Both arms of a toy robot use this shell, left and right alike, so 200,000 are needed a year; a flat cover 1.5 mm thick closes one broad side. The datum is the middle of the shoulder stub's end: the stub is 11 mm across and points outward, and the chest's widest part lies 3.5 mm inboard of that end. An 8 × 4 mm disc magnet in the arm, its axis on the stub's and no more than 2 mm beyond the stub's end, draws the joint shut with 3.3 N. The finished arm, 14 g with its centre of mass 18 mm from the axis, must stay at any angle and pull off by hand, and the magnet may not escape in an 850 mm drop or under 1 kg falling 100 mm.

To serve both sides, the socket sits at the middle of the arm's 21 mm thickness; turned round, the same arm fits the other shoulder. It is 11.4 mm across and up to 2.5 mm deep, which keeps the arm about 1 mm clear of the chest.

A level arm needs 0.014 × 9.81 × 18 = 2.5 N mm. The socket floor is relieved by 0.4 mm over 9 mm, so the stub rubs only near its edge, at about 4.85 mm radius: with a friction of 0.35, 0.35 × 3.3 × 4.85 = 5.6 N mm.

The tray is injection moulded in ABS, with a slide for the socket. Behind the relief, 1 mm of plastic covers the disc, whose pocket is 4.6 mm deep, too shallow for it to flip. Pocket walls and two hollow posts end level with the ledge, so welding the cover closes the pocket on its own and props the cover. Outline corners have a 2.4 mm radius.

The part in CadQuery (millimetres):

```python
"""Arm tray. x points outward from its inner edge, y up from the shoulder axis, and z from the open side to the back.

The middle of the stub's end, the brief's datum, is at (2.5, 0, 10.5).
"""

import math
import cadquery as cq

WALL = 1.5  # thickness of the cover
THICK_WALL = 2.0  # the tray's floor, which carries deep ribs
DRAFT = 0.5  # degrees, on ribs and posts and on the arm's sides
CORE_DRAFT = 1  # degrees, inside the tray
RIB = 0.95
FIN = 1.1
INNER_R, ROOT_R = 0.6, 0.4  # corners of pockets and covers, and the roots of ribs and posts
PLAY = 0.15  # a side, between the cover and the lip
BEAD_H, BEAD_TIP, BEAD_FLANK = 0.3, 0.15, 30  # energy director of 60 degrees
TRAY_LIP = 1.2  # rim round an inset cover
TRAY_WALL = 1.9  # lip and the ledge for the bead, unbroken all round
LIP_DRAFT = 2  # leads the cover in
RIM_R, BACK_R = 0.6, 0.8  # edges of a tray
CORNER_R = 2.4  # corners of a tray's outline
GATE_ROOM, GATE_ROOM_W = 0.4, 3.2  # the lip clears the stump of the cover's gate
POST_D = 4.6  # hollow posts in the trays, to which the covers are welded too
SKIN = 1.0  # plastic over the disc magnet
DISC_POCKET = (9, 4.6)
STUB_D, STUB_END = 11, 31.5  # shoulder stub: diameter, and its end from the figure's middle
ARM_X, ARM_T = 29, 21  # inner edge from the figure's middle, 1 clear of the chest's widest part, and thickness
ARM_TIP, ARM_OUTER, ARM_CUFF_OUT = (3.5, 17), (24, -3), (32.5, -23)
ARM_CLAW = [(28.5, -26.5), (36.5, -37.5), (27.5, -54), (10, -48), (8.5, -34.5)]
ARM_CUFF_IN, ARM_INNER = (3.5, -33), (0, -9)
ARM_POSTS = [(15, -20), (21, -36)]
SOCKET_PLAY = 0.2  # a side, round the stub
SOCKET_WALL = 1.2
SOCKET_RELIEF_D, SOCKET_RELIEF = 9, 0.4  # clears the stub's gate and leaves a ring to rub on
SLOPE = math.tan(math.radians(DRAFT))
LIP_SLOPE = math.tan(math.radians(LIP_DRAFT))
BEAD_ROOT = BEAD_TIP + 2 * BEAD_H * math.tan(math.radians(BEAD_FLANK))
LEDGE = WALL + BEAD_H
COVER_EDGE = TRAY_LIP + PLAY
BEAD_LINE = COVER_EDGE + BEAD_ROOT / 2  # the bead's outer flank leads the cover in
SOCKET_D = STUB_D + 2 * SOCKET_PLAY
SOCKET_FLOOR = STUB_END - ARM_X
ARM_CELL_X = SOCKET_FLOOR + SOCKET_RELIEF + SKIN
ARM_COVER_GATE = (COVER_EDGE, ARM_INNER[1])


def inset(outline, by, least_r=0):
    """The outline drawn inward, with no corner tighter than least_r."""
    inner = outline.offset2D(-by - least_r)[0]
    return inner.offset2D(least_r)[0] if least_r else inner


def strip(x0, x1, width):
    return cq.Workplane().center((x0 + x1) / 2, 0).rect(x1 - x0, width).val()


def tapered(plan, start, end, angle=DRAFT):
    """The plan drawn from the height start to the height end, narrowing on its way."""
    return (
        cq.Workplane(origin=(0, 0, start))
        .add(plan.translate(cq.Vector(0, 0, start)))
        .toPending()
        .extrude(end - start, taper=angle)
    )


def rib(x0, x1, root, edge, thickness=RIB):
    """A drafted rib along x, from its root to its free edge."""
    return tapered(strip(x0, x1, thickness + 2 * SLOPE * abs(root - edge)), root, edge)


def bead(outline, line, root, tip):
    """A ridge that follows the outline, line inside it."""
    ridge = tapered(inset(outline, line - BEAD_ROOT / 2, INNER_R), root, tip, BEAD_FLANK)
    return ridge.cut(tapered(inset(outline, line + BEAD_TIP / 2, BEAD_TIP + BEAD_ROOT / 2), tip, root, BEAD_FLANK))


def pocket(size, root, edge, middle):
    """Three walls round a magnet, open toward -x where the block's wall shuts them, and a fin that keeps it at middle."""
    width, depth = size
    grow = SLOPE * (root - edge)
    outside = (
        cq.Sketch()
        .rect(2 * (depth + RIB + grow), width + 2 * (RIB + grow))
        .vertices()
        .fillet(INNER_R + RIB)
        .reset()
    )
    inside = cq.Sketch().rect(2 * depth, width).vertices().fillet(INNER_R + grow).reset()
    cavity = cq.Workplane(origin=(0, 0, edge)).placeSketch(inside).extrude(root - edge, taper=DRAFT)
    open_side = cq.Workplane(origin=(-RIB / 2, 0, 0)).box(
        4 * width, 4 * width, 4 * root, centered=(False, True, True)
    )
    return (
        cq.Workplane(origin=(0, 0, root))
        .placeSketch(outside)
        .extrude(edge - root, taper=DRAFT)
        .cut(cavity)
        .intersect(open_side)
        .union(rib(-RIB / 2, depth + RIB / 2, root, middle + width / 2, FIN))
    )


def posts(places, root, top):
    """Posts, cored down to their root."""
    cores = (
        cq.Workplane(origin=(0, 0, top))
        .pushPoints(places)
        .circle(POST_D / 2 - RIB)
        .extrude(root - top, taper=DRAFT)
    )
    return (
        cq.Workplane(origin=(0, 0, root))
        .pushPoints(places)
        .circle(POST_D / 2 + SLOPE * (root - top))
        .extrude(top - root, taper=DRAFT)
        .cut(cores)
    )


outline = (
    cq.Workplane()
    .moveTo(*ARM_TIP)
    .threePointArc(ARM_INNER, ARM_CUFF_IN)
    .polyline([*ARM_CLAW[::-1], ARM_CUFF_OUT], includeCurrent=True)
    .threePointArc(ARM_OUTER, ARM_TIP)
    .close()
    .val()
)
outline = outline.fillet2D(CORNER_R, outline.Vertices())

# The inside of the tray, round its pocket and posts.
floor = ARM_T - THICK_WALL
pad = strip(0, ARM_CELL_X + SLOPE * (floor - LEDGE), SOCKET_D + 2 * SOCKET_WALL)
room = (
    tapered(inset(outline, TRAY_WALL, 2 * ROOT_R), 0, floor, CORE_DRAFT)
    .cut(tapered(pad, floor, LEDGE))
    .cut(pocket(DISC_POCKET, floor, LEDGE, ARM_T / 2).translate((ARM_CELL_X, 0, 0)))
    .cut(posts(ARM_POSTS, floor, LEDGE))
    .edges(">Z")
    .fillet(ROOT_R)
)

# A drafted tray with a ledge for its cover. A fine groove on its back matches the cover's seam.
lip = tapered(inset(outline, TRAY_LIP - LEDGE * LIP_SLOPE), 0, LEDGE, LIP_DRAFT)
gate_room = (
    cq.Workplane(origin=(*ARM_COVER_GATE, 0))
    .rect(2 * (GATE_ROOM + WALL * LIP_SLOPE), GATE_ROOM_W + 2 * WALL * LIP_SLOPE)
    .extrude(WALL, taper=LIP_DRAFT)
)
arm = (
    tapered(outline, 0, ARM_T)
    .edges(">Z")
    .fillet(BACK_R)
    .edges("<Z")
    .fillet(RIM_R)
    .cut(room)
    .cut(lip)
    .cut(bead(outline, BEAD_LINE, ARM_T, ARM_T - BEAD_H))
    .cut(gate_room)
)

# The hollow that takes the chest's stub, from well outside the arm to its relieved floor.
socket_plane = cq.Workplane("YZ", origin=(SOCKET_FLOOR, 0, ARM_T / 2))
socket = socket_plane.circle(SOCKET_D / 2).extrude(-2 * SOCKET_FLOOR, taper=-2 * DRAFT)
relief = cq.Workplane("YZ", origin=(SOCKET_FLOOR, 0, ARM_T / 2)).circle(SOCKET_RELIEF_D / 2).extrude(SOCKET_RELIEF)

result = arm.cut(socket).cut(relief)
```
